Wheels, cranks and jaws of a push-along toy all turn on one kind of pin, 600,000 a year.

- It joins two flat pieces, 0.2 mm apart, that turn against each other. Each is 6 mm thick, with a 6.4 mm bore and a recess 7.8 mm wide and 2 mm deep at both faces.
- It goes in from one side and must not stand out at the other, where a further piece may pass.
- As an axle, its near end lies between two blocks 12 mm apart, and has to turn there freely.
- Speed is up to 120 rpm, dry, with household dust.
- A hand on the toy puts 12.5 N across it, or 22 N at the toy's edge, from the middle of one piece to the middle of the other. Dragging the toy sideways under the 12.5 N pulls the pieces apart with about 30 N.
- A child of six pushes it in with at most 20 N, and it must come out again without tools.

Three things pull against each other here: a stiff journal, a soft snap and a firm hold.

The shank is 6.2 mm in a 6.4 mm bore, with 0.3 mm of end play, so it turns freely. A plain slit would let it pinch under load. In the second piece it therefore bears on two stiff pads joined by a 1.2 mm cross web. Two fingers beside them, 2.6 mm wide and 1.6 mm thick, spring from a root 5 mm along the shank and carry the lips. The lips catch by 0.3 mm on a flank 65° from the axis. Release is estimated at 38 to 47 N, above the 30 N pull but hard for a child, who will have to lever the pieces apart.

The weakest section is at the fingers' root: 22 × 4.3 = 95 N mm on a section modulus of about 3.3 mm³ gives some 30 MPa, which acetal bears.

The hexagon head, 10.3 mm across flats, turns between the blocks, and its waist gives a grip. Acetal runs dry; a split injection mould with two core slides forms it.

The model, in build123d:

```python
"""Pivot pin. Two flat pieces turn on it. It goes in with 13 N and lets go at about 40."""

from functools import cache
from math import radians, tan
from build123d import *

PITCH = 12
THICK = 6
BORE_D = 6.4
RECESS_DEPTH = 2
DRAFT = 0.5
RUN_D = 6.2  # turns in the pin hole
END_PLAY = 0.3  # of running pins
GAP = END_PLAY / 3
HOLLOW_D = 4.5
LIP_D = 7
LIP_LAND = 0.2
LIP_ARC = 56
PEG_FLANK = 45  # degrees from the axis, on the side that catches
PIN_FLANK = 65  # steeper, to hold when a load pries the pieces apart
TIP_CHAMFER = 0.3
TIP_BACK = 0.1
PIN_FLOOR = 1.2  # between the hole in the pin's head and the roots of its fingers
FINGER_WIDTH = 2.6
FINGER_SLOT = 0.8
FINGER_ROOT_R = 0.3
CROSS_WEB = 1.2
PIN_FINGER = (5, 1.6)  # root along the shank, and thickness
HEAD_AF = 10.3
HEAD_HEIGHT = THICK - GAP  # just under the thickness of a flat piece
HEAD_CORNER_R = 0.6
HEAD_EDGE_R = 0.2
WAIST_R = 0.3
FLANGE = 1.3
WAIST_AF = 7.4
HEAD_HOLE_D = 4.2
SIDES = (-1, 1)


@cache
def snap_end(shank_d, layers, play, flank=PEG_FLANK, lip_d=LIP_D):
    """A shank along +z through so many flat pieces, with a ramped lip that catches in the last one's recess."""
    catch, tip = layers * THICK - RECESS_DEPTH + play, layers * THICK - TIP_BACK
    foot, crest = (catch + (d - BORE_D) / 2 / tan(radians(flank)) for d in (shank_d, lip_d))
    nose, root = tip - TIP_CHAMFER, shank_d / 2 - TIP_CHAMFER
    with BuildPart() as end:
        with BuildSketch(Plane.YZ):
            Polygon((0, 0), (shank_d / 2, 0), (shank_d / 2, nose), (root, tip), (0, tip), align=None)
        revolve(axis=Axis.Z)
        # Two narrow lips, which pass the bore when the fingers give
        for side in SIDES:
            with BuildSketch(Plane.XZ.rotated((0, 0, 90 - 90 * side - LIP_ARC / 2))):
                Polygon((root, foot), (shank_d / 2, foot), (lip_d / 2, crest), (lip_d / 2, crest + LIP_LAND), (shank_d / 2, nose), (root, nose), align=None)
            revolve(axis=Axis.Z, revolution_arc=LIP_ARC)
    return end.part


@cache
def hollow(mouth, bottom, diameter=HOLLOW_D):
    """The drafted core of a pin, from its mouth to its bottom along z."""
    with BuildPart() as core:
        with BuildSketch(Plane.XY.offset(mouth)):
            Circle(diameter / 2)
        extrude(amount=bottom - mouth, taper=DRAFT)
    return core.part


@cache
def finger_core(shank_d, tip, web_end, root, thickness):
    """What is cored out of a shank to free two fingers, at +x and -x. The cross web runs along y, and above it the tip is a tube that the slots part."""
    with BuildPart() as core:
        with BuildSketch(Plane.XY.offset(tip)):
            Rectangle(shank_d - 2 * thickness, FINGER_WIDTH + 2 * FINGER_SLOT)
            with GridLocations(0, FINGER_WIDTH + FINGER_SLOT, 1, 2):
                Rectangle(PITCH, FINGER_SLOT)
            Rectangle(CROSS_WEB, PITCH, mode=Mode.SUBTRACT)
        extrude(amount=root - tip, taper=DRAFT)
        fillet(core.edges().group_by(Axis.Z)[0], FINGER_ROOT_R)
        add(hollow(tip, web_end))
    return core.part


@cache
def pin_head():
    """The origin is under the head, and the shank will point to +z."""
    with BuildPart() as head:
        with BuildSketch(Plane.XY.offset(-FLANGE), Plane.XY.offset(-HEAD_HEIGHT)) as flange:
            RegularPolygon(HEAD_AF / 2, 6, major_radius=False)
            fillet(flange.vertices(), HEAD_CORNER_R)
        extrude(amount=FLANGE)
        fillet(head.edges().filter_by(Plane.XY), HEAD_EDGE_R)
        with BuildSketch(Plane.XY.offset(-FLANGE)):
            RegularPolygon(WAIST_AF / 2, 6, major_radius=False)
        waist = extrude(amount=2 * FLANGE - HEAD_HEIGHT)
        fillet(head.edges().filter_by(lambda edge: waist.is_inside(edge.center())).filter_by(Plane.XY), WAIST_R)
    return head.part


def pivot_pin_cores():
    """The hole in the head, and the room round the fingers; the cross web runs through the whole bore of the second piece."""
    tip = 2 * THICK
    return hollow(-HEAD_HEIGHT, PIN_FINGER[0] - PIN_FLOOR, HEAD_HOLE_D), finger_core(RUN_D, tip, tip - RECESS_DEPTH + END_PLAY, *PIN_FINGER)


with BuildPart() as pin:
    add(pin_head())
    add(snap_end(RUN_D, 2, END_PLAY, PIN_FLANK), rotation=(0, 0, 90))
    add(pivot_pin_cores(), rotation=(0, 0, 90), mode=Mode.SUBTRACT)

result = pin.part
```
